Six of these carry a 13 kg lamp tower above a robot's deck, on a 280 mm circle. Heights run from the deck's top face. The 6 mm deck has a 6.6 mm hole under each. At 35.5 mm a 1.5 mm thick cover must rest on the part; on the cover come a 15 mm spacer, 16 mm across, and the tower's 6 mm base plate, whose top is therefore at 58 mm. Cover, spacer and plate all have 10.5 mm holes and must be centred by this part. A 100 N shove at the tower's top, 1,053 mm up, is the worst load. Make 1,200 a year.

The shove gives 105 N m at the deck. Over six supports at 140 mm radius, the worst one sees 105 / (3 × 0.14) = 250 N, so clamping and location matter more than strength.

I turn it from 16 mm aluminium bar. A full-diameter body, 35.5 mm high, makes the shoulder for the cover and matches the spacer above. A 10 mm pilot then rises through the three 10.5 mm holes, so the stack can be laid on by hand before the tower comes down. Its 1 mm chamfer leads the plate on.

The pilot ends at 56.5 mm, 1.5 mm below the plate's top. If it stood level or proud, the upper screw would clamp the pilot and leave the plate loose. Both ends are tapped M6, 17 mm deep; the upper screw needs a flanged head to span the 10.5 mm hole.

CAD program (build123d, mm):

```python
"""Pillar."""

from build123d import *

DECK_Z = 393
DECK_T = 6
DECK_TOP = DECK_Z + DECK_T
COLLAR_Z = 436
SPUN_T = 1.5
PLATE_ZS, PLATE_T = (451, 1406), 6
PILLAR_D = 16
PILOT_D = 10
PILOT_SHORT = 1.5
CORE_Z = PLATE_ZS[0] + PLATE_T
PILLAR_H = COLLAR_Z - SPUN_T - DECK_TOP


def bevelled(profile):
    """The corners of a turned profile (r, z); a third number is that corner's chamfer."""
    points = []
    for before, here, after in zip(profile[-1:] + profile[:-1], profile, profile[1:] + profile[:1]):
        corner = Vector(here[:2])
        points += [corner + (Vector(other[:2]) - corner).normalized() * here[2] for other in (before, after)] if len(here) > 2 else [corner]
    return [(p.X, p.Y) for p in points]


def half_section(profile):
    with BuildSketch(Plane.XZ, mode=Mode.PRIVATE) as section:
        Polygon(*bevelled(profile), align=None)
    return section.sketch


PILLAR_THREAD, PILLAR_L = 17, CORE_Z - PILOT_SHORT - DECK_TOP
PILLAR_PROFILE = [(3, 0), (PILLAR_D / 2, 0, 0.5), (PILLAR_D / 2, PILLAR_H, 0.5), (PILOT_D / 2, PILLAR_H), (PILOT_D / 2, PILLAR_L, 1), (3, PILLAR_L),
                  (3, PILLAR_L - PILLAR_THREAD), (2.5, PILLAR_L - PILLAR_THREAD), (2.5, PILLAR_THREAD), (3, PILLAR_THREAD)]

with BuildPart() as part:
    revolve(half_section(PILLAR_PROFILE), Axis.Z)

result = part.part
```
